A sweeper's brush roller hangs on two rockers, one outside each side plate. Your shaft is their common pivot and must make them swing as one, so the roller stays level.

Measure x from the machine's middle. The rockers' inner faces belong at x = ±222; each is 15 mm thick with a 14 mm bore. A 5.5 mm hole for an M5 screw crosses each bore at mid-thickness, and both screws come from the same side. Between the rockers the shaft turns in two plastic bushes with 16.2 mm bores, from x = ±207 to ±221.7. It is pushed in from one end through both.

Worst load: the roller's whole 20 N floor force at one end, 130 mm from the pivot. The place is dusty and gets no oil. We build ten a year.

Twist is what matters here. The load is 20 N × 130 mm = 2.6 N·m, and a 16 mm steel shaft twists 0.13° over the 444 mm between the rockers. That lets one end of the roller lag by only 0.3 mm.

I turn it from C45. The 16 mm body runs with 0.2 mm play in the bushes and passes through both. At x = ±222 it steps down to 13.97 mm, and the shoulders set the rockers' distance. The journals end 0.5 mm inside the rockers' outer faces.

An M5 thread crosses each journal at x = ±229.5. Both are drilled and tapped in one jig, because any angle between them would tilt the roller. The journal at the cross hole is the weakest section, with a shear stress of about 7 MPa.

The model, in FreeCAD:

```python
"""Rocker shaft. It ties the two rockers, so that the roller stays level.

It lies along z, from the machine's middle: z here is the brief's x.
"""

import FreeCAD as App
import Part
from FreeCAD import Vector

SIDES = (1, -1)  # left, right
ROCKER_X = 222
ROCKER_T = 15
ROCKER_SHAFT_D = 16
ROCKER_BORE = 14
X = Vector(1, 0, 0)
Z = Vector(0, 0, 1)


def drill(shape, points, axis, diameter, depth=6):
    """Holes through a wall, to depth each way from the points."""
    holes = [Part.makeCylinder(diameter / 2, 2 * depth, p - axis * depth, axis) for p in points]
    return shape.cut(holes)


def turned(profile):
    """Revolves a profile of (diameter, z) about z."""
    points = [Vector(d / 2, 0, z) for d, z in profile]
    face = Part.Face(Part.makePolygon(points + points[:1]))
    return face.revolve(Vector(0, 0, 0), Z, 360)


ROCKER_END = ROCKER_X + ROCKER_T - 0.5
ROCKER_JOURNAL = [(ROCKER_BORE - 1.03, ROCKER_END), (ROCKER_BORE - 0.03, ROCKER_END - 0.5), (ROCKER_BORE - 0.03, ROCKER_X), (ROCKER_SHAFT_D, ROCKER_X)]

shaft = turned([(0, ROCKER_END), *ROCKER_JOURNAL, *((d, -z) for d, z in ROCKER_JOURNAL[::-1]), (0, -ROCKER_END)])
shaft = drill(shaft, [Vector(0, 0, s * (ROCKER_X + ROCKER_T / 2)) for s in SIDES], X, 5, ROCKER_BORE)

result = shaft
Part.show(result)
```
